Each of a pedalboard's 25 keys needs a hinge at the heel and a force to lift it again. This part does both. Lengths count from the key's guide pins, negative toward the heel.

- Pivot: a fixed 6 mm cross pin at -712; its top is height 0.
- An M5 adjusting screw at -757 pulls down.
- Key: underside at height 6.9 mm, heel end at -695, fixed by 4.8 mm screws at -665 and -628. The heaviest weighs about 0.5 kg, centred at -340.
- Next unit: 24.8 mm away, centre to centre, at the tail.
- Playing force at -110: 15 N or more at rest, up to 25 N with the key down, 1.12 degrees later.
- A player may lean 300 N on the key.
- No rattle, no lubrication, dry rooms.
- 10,000 a year.

A single bent leaf has no bearing to wear or rattle. It is 20 mm wide, which leaves almost 5 mm to the next one.

Thickness decides the feel and the stress. At 3 mm the rate is about 4.5 N per degree at the playing point, so the stroke adds 5 N. With 17 N at rest it ends at 22 N. The highest playing stress is at the first key screw's 5 mm hole: (22 N x 555 mm + 5 N x 325 mm for the key's own weight) / 22.5 mm³, or about 615 MPa. A 2 mm leaf would stand above 1,050 MPa there in ordinary play. Spring steel hardened to 46 HRC yields at about 1,300 MPa.

Under load, a crank lifts the leaf 3.9 mm from the pivot pin to the key's underside. Its 12 mm inside radii are four times the thickness, gentle enough to form in annealed strip. Stamping suits 10,000 a year; hardening follows. The shape here is the free one, as measured after hardening: the lower bend is 19.5 degrees and the upper one 15. With 15 in both, the leaf would give 0 N at rest with its tail level, against the 15 N needed. When the screw draws the tail level, the extra 4.5 degrees give 20 N at the playing point, of which the key's weight takes 3 N.

The model, in OpenSCAD:

```openscad
// Leaf spring.

$fn = 96;

FOOT_H = 10;
TOE_FLOOR = 15;  // thicknesses
HEEL_RAIL = 22;
FLOOR_TOP = FOOT_H + TOE_FLOOR;
RAIL_TOP = FOOT_H + HEEL_RAIL;
LEVER_H = 27;
LEAF_W = 20;
LEAF_T = 3;
LEAF_R = 12;
LEAF_CRANK = 15;
LEAF_TAIL = -766;
LEAF_BEND = -706;
LEAF_TIP = -618;
LEAF_SET = 4.5;  // degrees more in the lower bend: the preload, when the screw draws the tail level
HINGE = -695;  // the leaf bends along its length as if it turned here
TENSION_SCREW = -757;
RIDGE_D = 6;
RIDGE_SINK = 2.5;
KEY_SCREWS = [-665, -628];
TIE_H = 40;
UP_FELT = 4;
NUT_H = 5.2;
WASHER_T = 1.6;
TIE_TOP = FLOOR_TOP + TIE_H;
UPPER_Z = TIE_TOP + NUT_H + 2 * WASHER_T;
LEAF_Z = RAIL_TOP - RIDGE_SINK + RIDGE_D;
KEY_Z = UPPER_Z - UP_FELT - LEVER_H;
CORNER_R = 3;
eps = 0.01;

rise = KEY_Z - LEAF_T - LEAF_Z;
middle = (rise + LEAF_T) / 2;
outer = LEAF_R + LEAF_T;

// Where a point of the level tail stands when the leaf is free.
function tail(y, z) = [
    HINGE + (y - HINGE) * cos(LEAF_SET) + (z - middle) * sin(LEAF_SET),
    middle + (z - middle) * cos(LEAF_SET) - (y - HINGE) * sin(LEAF_SET)
];

bend = tail(LEAF_BEND, outer);  // centre of the lower bend
ramp = (rise - LEAF_R - bend[1] + (LEAF_R + outer) * cos(LEAF_CRANK)) / sin(LEAF_CRANK);
crest = bend[0] + (LEAF_R + outer) * sin(LEAF_CRANK) + ramp * cos(LEAF_CRANK);  // where the upper flat begins

function arc(centre, r, start, end, steps = 12) = [
    for (i = [0:steps])
        let (a = start + (end - start) * i / steps)
        centre + r * [cos(a), sin(a)]
];

// An arc in the lower bend, from the tail to the ramp.
function lower_bend(r) = arc(bend, r, -90 - LEAF_SET, -90 + LEAF_CRANK);

// An arc in the upper bend, from the ramp to the upper flat.
function upper_bend(r) = arc([crest, rise - LEAF_R], r, 90 + LEAF_CRANK, 90);

function reversed(points) = [for (i = [len(points) - 1:-1:0]) points[i]];

// Turns the level tail to where it stands when the leaf is free.
module free_tail() {
    translate([0, HINGE, middle])
        rotate([-LEAF_SET, 0, 0])
            translate([0, -HINGE, -middle])
                children();
}

module profile() {
    polygon(concat(
        [tail(LEAF_TAIL, 0)],
        lower_bend(outer),
        upper_bend(LEAF_R),
        [[LEAF_TIP, rise], [LEAF_TIP, rise + LEAF_T]],
        reversed(upper_bend(outer)),
        reversed(lower_bend(LEAF_R)),
        [tail(LEAF_TAIL, LEAF_T)]
    ));
}

// Rounds both corners of an end at y = 0, with the leaf towards +y.
module end_corners() {
    translate([0, 0, -1])
        linear_extrude(LEAF_T + 2)
            for (side = [0, 1])
                mirror([side, 0])
                    difference() {
                        translate([LEAF_W / 2 - CORNER_R, -eps])
                            square(CORNER_R + eps);
                        translate([LEAF_W / 2 - CORNER_R, CORNER_R])
                            circle(CORNER_R);
                    }
}

module screw_hole(d) {
    translate([0, 0, -1])
        cylinder(d = d, h = LEAF_T + 2);
}

module leaf() {
    difference() {
        rotate([90, 0, 90])
            linear_extrude(LEAF_W, center = true)
                profile();

        translate([0, LEAF_TIP, rise])
            mirror([0, 1, 0])
                end_corners();

        // the upper flat
        for (y = KEY_SCREWS)
            translate([0, y, rise])
                screw_hole(5);

        free_tail() {
            translate([0, LEAF_TAIL, 0])
                end_corners();
            translate([0, TENSION_SCREW, 0])
                screw_hole(5.5);
        }
    }
}

leaf();
```
